At the top of a travelling tower, two upright 20 mm tubes with 17 mm bores are clamped between a head block and this cap, which also anchors a cable chain. Put the datum midway between the tubes' axes, level with their top ends, with y toward the bed: the tubes are at x ±26, the block's face is at y 0.5, 100 mm wide from z -34 to 44, with pilot holes for 4.2 mm thread-forming screws at x ±9 and ±43, z -20 and -4, and cables come out of it through 16 mm ways at x ±26, z 14, some to go forward and some down into the tubes. The chain's end plate bears at y -41.5 on two 2.9 mm thread-forming screws at x ±12, z 37, while a fixed frame rail, underside at z 49 and front at y -32.5, passes over the tower as it travels. Sideways load is at most 60 N, and ten caps are made a year.

The cap must grip two tubes, guide cables round a corner and reach out under a rail. Ten a year in PA12, printed, allow all that in one piece.

It follows the block's outline, 100 × 78 mm, and is 19.5 mm thick. A 1 mm gap to the block lets the eight screws close on the tubes, which are held over 34 mm.

Above the tubes' ends the bores narrow to 15 mm. They cover the tubes' edges, so that cables going down don't rub there. At z 14 two 16 mm ways with 1 mm lead-ins open through the front. With the cap off, the whole corner lies open for laying cables.

The anchor is a 36 mm wide nose at the top. It stays 5 mm under the rail and ends 9 mm in front of it, so the chain can rise past the rail. Two blind holes, 12 mm deep, take the chain's thread-forming screws.

The model, in build123d:

```python
"""Front cap. The brief's datum lies at (0, -35, 606) here, and the axes point the same way."""

from build123d import *

X, Y, Z = Vector(1, 0, 0), Vector(0, 1, 0), Vector(0, 0, 1)
SIDES, UP, CUT = (-1, 1), (Align.CENTER, Align.CENTER, Align.MIN), Mode.SUBTRACT
HALF = 50
TUBE_D = 20
TUBE_X = 26
TUBE_Y = -35
TUBE_Z = (116, 606)
CAP_Y, SLIT = -55, 1
CABLE_WAY = 16
CAP_BACK = TUBE_Y - SLIT / 2
HEAD_Z = 572
HEAD_SHOULDER = 630
HEAD_TOP = 650
HEAD_CROWN = 28
TIE_Z = 620
CHANNEL_W, CHANNEL_Z = 20, 628
HEAD_SCREWS = [(x, z) for x in (-43, -9, 9, 43) for z in (586, 602)]
Z_CHAIN, Z_CHAIN_LINKS, Z_CHAIN_Y, Z_CHAIN_TOP = (22, 44, 19), (0, 5, 16), -86, 679
ANCHOR_SCREWS = (12, 36)
ANCHOR_Y, ANCHOR_Z = Z_CHAIN_Y + Z_CHAIN[2] / 2, Z_CHAIN_TOP - Z_CHAIN_LINKS[0] * Z_CHAIN[0] - ANCHOR_SCREWS[1]


def facing(at, way, x_dir=None):
    """A place whose z axis points along way."""
    return Plane(origin=at, z_dir=way, x_dir=x_dir or (Y if abs(Vector(way).X) > 0.9 else X)).location


def across(y):
    """The XZ sketch plane at y; extrusions from it run toward -y."""
    return Plane.XZ.offset(-y)


def block(xs, ys, zs, mode=Mode.ADD):
    with Locations((min(xs), min(ys), min(zs))):
        Box(*(abs(b - a) for a, b in (xs, ys, zs)), align=Align.MIN, mode=mode)


def bosses(d, spots, way, length, mode=Mode.ADD):
    with Locations(*[facing(at, way) for at in spots]):
        Cylinder(d / 2, length, align=UP, mode=mode)


def holes(d, mouths, way, depth, lead_in=0):
    bosses(d, mouths, way, depth, CUT)
    if lead_in:
        with Locations(*[facing(at, way) for at in mouths]):
            Cone(d / 2 + lead_in, d / 2, lead_in, align=UP, mode=CUT)


TUBES = [(s * TUBE_X, TUBE_Y) for s in SIDES]
PILOT = {2.2: 1.7, 2.9: 2.3, 4.2: 3.3}  # for thread-forming screws


def head_outline():
    with BuildSketch(mode=Mode.PRIVATE) as outline:
        Polygon((-HALF, HEAD_Z), (HALF, HEAD_Z), (HALF, HEAD_SHOULDER), (HEAD_CROWN, HEAD_TOP), (-HEAD_CROWN, HEAD_TOP), (-HALF, HEAD_SHOULDER), align=None)
        fillet(outline.vertices().filter_by(lambda v: v.Y > HEAD_Z), 10)
    return outline.sketch


def head_tube_ways(front, back):
    """The tubes' seats, and the cable ways from the head block out through the face and down into the tubes. The ways are narrower than the tubes, and keep the cables off their edges; with the cap off, the corner lies open."""
    holes(TUBE_D, [(x, y, HEAD_Z) for x, y in TUBES], Z, TUBE_Z[1] - HEAD_Z, 0.5)
    holes(CABLE_WAY - 1, [(x, y, TUBE_Z[1]) for x, y in TUBES], Z, TIE_Z - TUBE_Z[1])
    holes(CABLE_WAY, [(x, front, TIE_Z) for x, _ in TUBES], Y, back - front, 1)


anchor = True

with BuildPart() as cap:
    extrude(across(CAP_BACK) * head_outline(), CAP_BACK - CAP_Y, dir=-Y)
    if anchor:
        with BuildSketch(Plane.YZ):  # the chain's anchor reaches out under the frame's top rail
            Polygon((CAP_Y, HEAD_TOP), (ANCHOR_Y, HEAD_TOP), (ANCHOR_Y, ANCHOR_Z - 7), (CAP_Y, CHANNEL_Z + 4), align=None)
        extrude(amount=18, both=True)
        holes(PILOT[2.9], [(s * ANCHOR_SCREWS[0], ANCHOR_Y, ANCHOR_Z) for s in SIDES], Y, 12)
    else:
        block((-CHANNEL_W / 2, CHANNEL_W / 2), (CAP_Y, CAP_BACK), (CHANNEL_Z, HEAD_TOP), CUT)
    head_tube_ways(CAP_Y, CAP_BACK)
    holes(4.5, [(x, CAP_Y, z) for x, z in HEAD_SCREWS], Y, CAP_BACK - CAP_Y)

result = cap.part
```
